- Closes the back of a robot joint's motor, and carries the shaft's rear bearing and a brake.
- Datum: rear face of the motor housing, z = 0, positive into the motor.
- Housing: 60 mm outside, 48.05 mm bore. Twelve M3 bolts on a 54 mm circle and three M2 standoff studs on a 52 mm circle pass into it.
- Bearing: 15 × 21 × 4 mm, inner end at z = 3. It must slide under a 0.7 mm high wave spring of 25 N. The shaft's 14.8 mm tail runs on through, at up to 3,750 rpm.
- End windings start at z = 2.2, outside a 35 mm circle; the rotor starts at z = 4.2.
- Brake: 45 mm across, up to 0.7 N m, sits behind. A notch in its rim, 22 mm wide and from 18.4 mm off the axis outward, lets the motor leads past. Three M2 screws on a 39.4 mm circle reach 3.2 mm past its face.
- Motor leads, nine contacts wide at 2 mm pitch, leave about 20 mm from the axis.
- Angles about the axis: studs and brake screws at 0°, 120° and 240°, leads at 180°, bolts every 30° from 15°.
- Three per arm, so 3,000 a year.

Bearing seat and housing spigot must share one axis, and both can be cut in one chucking. So this is a turned part in 6061-T6, drilled and slotted afterwards.

A 48 mm spigot, 1.5 mm long, centres the cover in the housing with 0.05 mm of play. It ends 0.7 mm short of the windings. The flange behind it is 2.5 mm thick, which makes 4 mm in all where the brake screws need 3.2 mm of thread.

That isn't deep enough for bearing and spring, together 4.7 mm. A collar 24.5 mm across therefore reaches 3 mm into the motor, inside the ring of windings and 1.2 mm short of the rotor. The 21.02 mm seat lets the bearing slide, and a 0.8 mm lip behind backs the spring.

The leads leave through a slot 22 × 6 mm. Its outer corners reach 24.8 mm from the axis and break through the spigot, whose radius is 24 mm. The slot alone would leave a sliver of spigot between them, 11.5 mm long and at most 0.7 mm thick, with knife edges beside the leads. A flat across the spigot therefore takes it off, 20.3 mm from the axis and 1.5 mm deep down to the flange. It runs along the slot's middle, so it meets the slot's ends squarely, and 295° of the spigot is left to centre the cover.

The part in CadQuery (millimetres):

```python
"""Arm rear cover. Carries the rear rotor bearing and the brake; the motor's leads pass its slot.
The brief's datum, the rear face of the motor housing, lies at z = -33.5 here; +Z points into the motor in both."""

import math
import cadquery as cq

CLEARANCE = {2: 2.4, 2.5: 2.9, 3: 3.4, 4: 4.5, 5: 5.5, 6: 6.6}  # ISO 273, medium
SLIDE = 0.02
EDGE = 0.3  # lead-in chamfer, and edge break
BALL_BEARING_WIDTH, BEARING_LIP, WAVE_WASHER_HIGH = 4, 0.8, 0.7
FRONT_WALL = 5.5
COVER_SPIGOT = 1.5
WINDING_ROOM = 0.8
BOARD_MARGIN = 2.5
PILLAR_ANGLE = 0
LEAD_ANGLE = 180
PLUG_PITCH, SENSOR_LEADS = 2, 6  # JST PHD; the leads of a motor's Hall sensors and thermistor
PILLARS = 3

# Z points to the output, and z = 0 is the circular spline's face toward the motor.
od = 60  # circular spline, bearing and housings
bolt_circle = 54
bolts = 12
rear_bearing = (15, 21)  # bore, outside
stator_d = 48
stack = 20
winding = 2.5  # height of the end windings
cover_flange = 2.5
brake_d = 45
board_d = 57
phase_pins = 3  # contacts side by side for each phase of the motor
lead_slot = (17.3, 23.3)  # in the rear cover: its inner and outer radius

brake_circle = brake_d - 5.6
pillar_circle = board_d - 2 * BOARD_MARGIN
plug_columns = math.ceil(phase_pins / 2) * 3 + SENSOR_LEADS // 2
slot_length = PLUG_PITCH * plug_columns + 4
slot_r = sum(lead_slot) / 2
z_stack = -FRONT_WALL - WINDING_ROOM - winding
z_leads = z_stack - stack - winding
z_cover = z_leads - 0.7
z_housing_end = z_cover - COVER_SPIGOT
z_brake = z_housing_end - cover_flange
z_washer = z_brake + BEARING_LIP
z_rear_bearing = z_washer + WAVE_WASHER_HIGH + BALL_BEARING_WIDTH
seat = rear_bearing[1] + SLIDE

# flange, spigot and bearing collar
cover = (
    cq.Workplane("XY", origin=(0, 0, z_brake))
    .circle((od - 0.2) / 2)
    .extrude(cover_flange)
    .edges("%CIRCLE")
    .chamfer(EDGE)
    .faces(">Z")
    .workplane()
    .circle(stator_d / 2)
    .extrude(COVER_SPIGOT)
    .faces(">Z")
    .edges()
    .chamfer(EDGE)
    .faces(">Z")
    .workplane()
    .circle((seat + 3.5) / 2)
    .extrude(z_rear_bearing - z_cover)
)

# bearing seat, with a lip behind the wave washer
cover = (
    cover.faces(">Z")
    .workplane()
    .cboreHole(seat - 3, seat, z_rear_bearing - z_washer)
    .faces(">Z")
    .edges()
    .chamfer(EDGE)
)

# holes for the housing bolts, the pillars and the brake screws
cover = (
    cover.faces(">Z")
    .workplane()
    .polarArray(bolt_circle / 2, 180 / bolts, 360, bolts)
    .hole(CLEARANCE[3])
    .faces(">Z")
    .workplane()
    .polarArray(pillar_circle / 2, PILLAR_ANGLE, 360, PILLARS)
    .hole(CLEARANCE[2])
    .faces(">Z")
    .workplane()
    .polarArray(brake_circle / 2, PILLAR_ANGLE, 360, PILLARS)
    .hole(2)
)

slot = (
    cq.Workplane("XY", origin=(0, 0, z_brake))
    .polarArray(slot_r, LEAD_ANGLE, 360, 1)
    .slot2D(slot_length, lead_slot[1] - lead_slot[0], 90)
    .extrude(z_cover - z_brake)
)

# a flat along the slot's middle, which leaves no sliver of spigot
flat = (
    cq.Workplane("XY", origin=(0, 0, z_housing_end))
    .polarArray(slot_r, LEAD_ANGLE, 360, 1)
    .box(stator_d / 2, stator_d, COVER_SPIGOT, centered=(False, True, False))
)

result = cover.cut(slot).cut(flat)
```
